- Carries the four pickup electrodes of a beam position monitor, shorts them to the body at one end, and screens the bellows behind from the beam. Bore 30 mm.
- Datum: z = 0 where it seats on the tube's end; the electrodes run toward negative z.
- Tube: 40.6 outside, with a socket 38.1 across and 2 deep. Four slots at 90°, 9.12 wide, floors at radius 17.65. 50 ohm needs gaps of 1.62 to 1.79 beside each electrode and 1.70 to 1.85 behind.
- Signal pins at z = −71.9 on the slots' centre lines: tip 1.27 across, shoulder at radius 15.89. A flange face closes the tube at z = −80.2.
- Bellows: end plate at z = 2.35, rim 48 across and 0.35 thick, 35.3 inside; pulls with 140 N.
- A floating flange, 35 bore, moves 0.2 sideways round the screen. Its sealing face comes as near as z = 14.5.
- Peak response at 0.9 to 1.2 GHz.
- Baked at 120 °C beside a magnet; 20 a year.

One piece of stainless 316 holds all four electrodes true to one spigot, 38.05 mm across and 1 mm long. The bar is roughed and stress relieved before finishing, because the long tines would otherwise bend as stress is released. It is then turned on a plug, and the windows between the tines are milled.

Each tine is 5.72 mm wide and 0.89 mm thick. That leaves 1.70 mm at its sides and 1.76 mm behind. From root to pin it measures 70.4 mm, a quarter wave at 300/(4 × 70.4) = 1.07 GHz. The roots are rounded R1.5, and the pin holes are 1.4 mm.

The disc steps out to a lip 48 mm across and 0.35 mm thick, matching the bellows' rim for an edge weld. The 140 N pull at the rim bends it with 140/(π × 46.6) × 0.7/(0.35²/6) = 33 MPa.

The sleeve is 32.5 mm outside, so it clears the floating flange by 1.25 mm when centred and 1.05 mm when that has shifted. It stops at z = 14.5, the nearest position of that flange's sealing face.

The model, in CadQuery:

```python
"""Electrode spool."""

import cadquery as cq

BORE = 30
SHORTEST = 101.1
CHANNELS = 4
SOCKET_D = 38.1
SPIGOT_D = SOCKET_D - 0.05
TUBE_END = 86.6
PORT_AT = 14.7
TINE_W, TINE_T, TINE_CORNER = 5.72, 0.89, 1.5
TINE_OD = BORE + 2 * TINE_T
TINE_OVERHANG = 5.3  # past the pin
PIN_AT = PORT_AT - TUBE_END
TINE_TIP = PIN_AT - TINE_OVERHANG
TINE_ROOT, ROOT_R, PIN_HOLE = -1.5, 1.5, 1.4
SPOOL_SPIGOT = 1  # on the spool, with its socket in the tube, as no tool reaches a recess beside the tines
STEP_D, DISC_D, STEP_H = 42.6, 46.6, 1
LIP_D, LIP_T = 48, 0.35  # weld lips of spool, bellows and seal flange
DISC_T = 2 * STEP_H + LIP_T
SLEEVE_D = 32.5  # screens the folds from the beam, and clears the seal flange so that this can float
SLEEVE_END = SHORTEST - TUBE_END  # meets the neighbour's face before the folds go solid


def turned(*corners):
    """A solid of (diameter, z) corners, revolved about z."""
    return (cq.Workplane("XZ").polyline([(d / 2, z) for d, z in corners]).close()
            .revolve(360, (0, 0, 0), (0, 1, 0)))


# a tine, with its share of the ring at its root
tine = (
    cq.Workplane("YZ")
    .polyline([(-TINE_W / 2, TINE_TIP), (TINE_W / 2, TINE_TIP), (TINE_W / 2, TINE_ROOT), (TINE_OD, TINE_ROOT),
               (TINE_OD, 0), (-TINE_OD, 0), (-TINE_OD, TINE_ROOT), (-TINE_W / 2, TINE_ROOT)])
    .close()
    .moveTo(0, PIN_AT).circle(PIN_HOLE / 2)
    .extrude(TINE_OD)
)
tine = (
    tine.edges("|X")
    .filter(lambda e: abs(e.Center().z - TINE_ROOT) < 0.01 and abs(e.Center().y) < TINE_W)
    .fillet(ROOT_R)
)
tine = tine.edges("|X and <Z").fillet(TINE_CORNER)

tines = tine
for k in range(1, CHANNELS):
    tines = tines.union(tine.rotate((0, 0, 0), (0, 0, 1), 360 * k / CHANNELS))

spool = (
    tines
    .intersect(turned((BORE, TINE_TIP), (TINE_OD, TINE_TIP), (TINE_OD, 0), (BORE, 0)))
    .union(turned((BORE, -SPOOL_SPIGOT), (SPIGOT_D, -SPOOL_SPIGOT), (SPIGOT_D, 0), (STEP_D, 0),
                  (STEP_D, STEP_H), (DISC_D, STEP_H), (DISC_D, 2 * STEP_H), (LIP_D, 2 * STEP_H),
                  (LIP_D, DISC_T), (SLEEVE_D, DISC_T), (SLEEVE_D, SLEEVE_END), (BORE, SLEEVE_END)))
)

result = spool
```
